On top of a gantry's bridge, a welded tube 120 mm wide, a gear rack needs a true bed, and this is the bed's second half. Distances run from the joint near mid-bridge, where a 2 mm gap stays between the halves; the tube ends at 1,935 mm. The rack's underside lies 16 mm above the tube. Its M8 screws stand on the centre line from 62.5 mm on, every 125 mm, fourteen in all, and its 8 mm pins at 715, 785 and 1,715 mm. Switch flags take M8 screws at 1,400 and 1,600 mm, 28 mm forward; a cover takes them at 1,730 and 1,880, 24 mm forward. The drive pushes with 3.5 kN. After welding, the tube is straight only to 2 mm. The mill covers 2.4 m. Twelve a year.

The tube can't be trusted closer than 2 mm, so the bed has to be made true after it is welded on. I use S235 flat bar 20 mm thick and mill 4 mm off its whole upper face, twice the tube's error, then grind it. That leaves the 16 mm asked for.

It runs from 1 mm past the joint to 10 mm short of the tube's end: 1,924 mm, within one set-up of the mill. At 80 mm wide it carries the rack in the middle and the flag and cover screws beside it, and leaves 8 mm of flat wall on each side for the weld, before the tube's corners begin.

All holes stay blind. An M8 thread is 10.5 mm deep and its drill ends at about 14.7, so the tube below stays closed. The rack's 1 m lengths have eight screws each, about 440 N a screw at full push. The pin holes are reamed through the rack once it is set.

The part in OpenSCAD (millimetres):

```openscad
/*
Second Y rack seat.

x runs from the seat's own end, 1 mm past the joint, so every x is 1 mm less than the distance from the joint.
Forward is -y, and z = 0 is the top of the tube. Y_SEAT_JOINT is where the joint lies in the constants' count along the bridge.
*/

$fn = 96;
eps = 0.01;

SPAN = 4000;
SPLICE_GAP = 2;
SEAT_T = 16;
SEAT_THREAD = 10.5;
SEAT_PIN = 10;
RACK_SEAT_W = 80;
Y_SEAT_JOINT = 2005;
X_Y_ZONE = 250;
X_OVERTRAVEL = 70;
ABSORBER = [42, 180];
FLAG_AT = 28;
FLAG_SCREWS = [-100, 100];
FLAG_SHIFT = (X_Y_ZONE - X_OVERTRAVEL) / 2;
RACK_HOLES = 125;
RACK_LENGTH = 1000;
RACK_PIN = 35;
Y_RACK_END = 3755;
Y_RACK_RUN = 3500;
BEAM_START = 60;
HOOD_Y = 190;
HOOD_SCREW = 75;
HOOD_SCREW_X = 24;
STOP_BLOCK = [60, 70, 45];
Y_STOP_Y = 170;
CARRIAGE_W = 280;
Y_STROKE_END = Y_STOP_Y + STOP_BLOCK[0] + ABSORBER[1] + CARRIAGE_W / 2;
Y_SENSOR_Y = -145;
Y_FLAG_Y = Y_STROKE_END + Y_SENSOR_Y + FLAG_SHIFT;
M8_PITCH = 1.25;
M8_CORE = 6.8;
DOWEL = 8;

// Holes at a pitch along a length, the first half a pitch in.
function row(start, length, pitch) =
    [for (k = [0 : round(length / pitch) - 1]) start + pitch * (k + 0.5)];

// The points that lie on a length, measured from its start.
function within(ends, points) =
    [for (p = points) if (ends[0] < p[0] && p[0] < ends[1]) [p[0] - ends[0], p[1]]];

function rack_pins(run) =
    [for (start = [0 : RACK_LENGTH : run - 1])
        for (x = [RACK_PIN, min(RACK_LENGTH, run - start) - RACK_PIN]) start + x];

// Blind M8 thread, with the core hole and the drill's point below it.
module tap(depth) {
    core = M8_CORE / 2;
    drilled = depth + 1.75 * M8_PITCH;
    rotate_extrude()
        polygon([[0, eps], [4, eps], [4, -depth], [core, -depth],
                 [core, -drilled], [0, -drilled - 0.6 * core]]);
}

module dowel_hole(depth) {
    rotate_extrude()
        polygon([[0, eps], [DOWEL / 2, eps], [DOWEL / 2, -depth - 2],
                 [0, -depth - 2 - 0.3 * DOWEL]]);
}

// A strip along x from the first of its ends, with the M8 threads and pin holes that lie on it.
module seat(width, ends, threads, pins, height = SEAT_T) {
    difference() {
        translate([0, -width / 2, 0])
            cube([ends[1] - ends[0], width, height]);
        for (p = within(ends, threads))
            translate([p[0], p[1], height]) tap(SEAT_THREAD);
        for (p = within(ends, pins))
            translate([p[0], p[1], height]) dowel_hole(SEAT_PIN);
    }
}

Y_SEAT_START = BEAM_START + 10;
Y_SEAT_ENDS = [Y_SEAT_JOINT + SPLICE_GAP / 2, SPAN - Y_SEAT_START];
HOOD_SCREWS = [for (y = [HOOD_Y, SPAN - HOOD_Y], d = [-HOOD_SCREW, HOOD_SCREW]) y + d];

racks = row(Y_RACK_END - Y_RACK_RUN, Y_RACK_RUN, RACK_HOLES);
flags = [for (y = [Y_FLAG_Y, SPAN - Y_FLAG_Y], d = FLAG_SCREWS) y + d];
threads = concat(
    [for (y = racks) [y, 0]],
    [for (y = HOOD_SCREWS) [y, -HOOD_SCREW_X]],
    [for (y = flags) [y, -FLAG_AT]]
);
pins = [for (y = rack_pins(Y_RACK_RUN)) [Y_RACK_END - y, 0]];

seat(RACK_SEAT_W, Y_SEAT_ENDS, threads, pins);
```
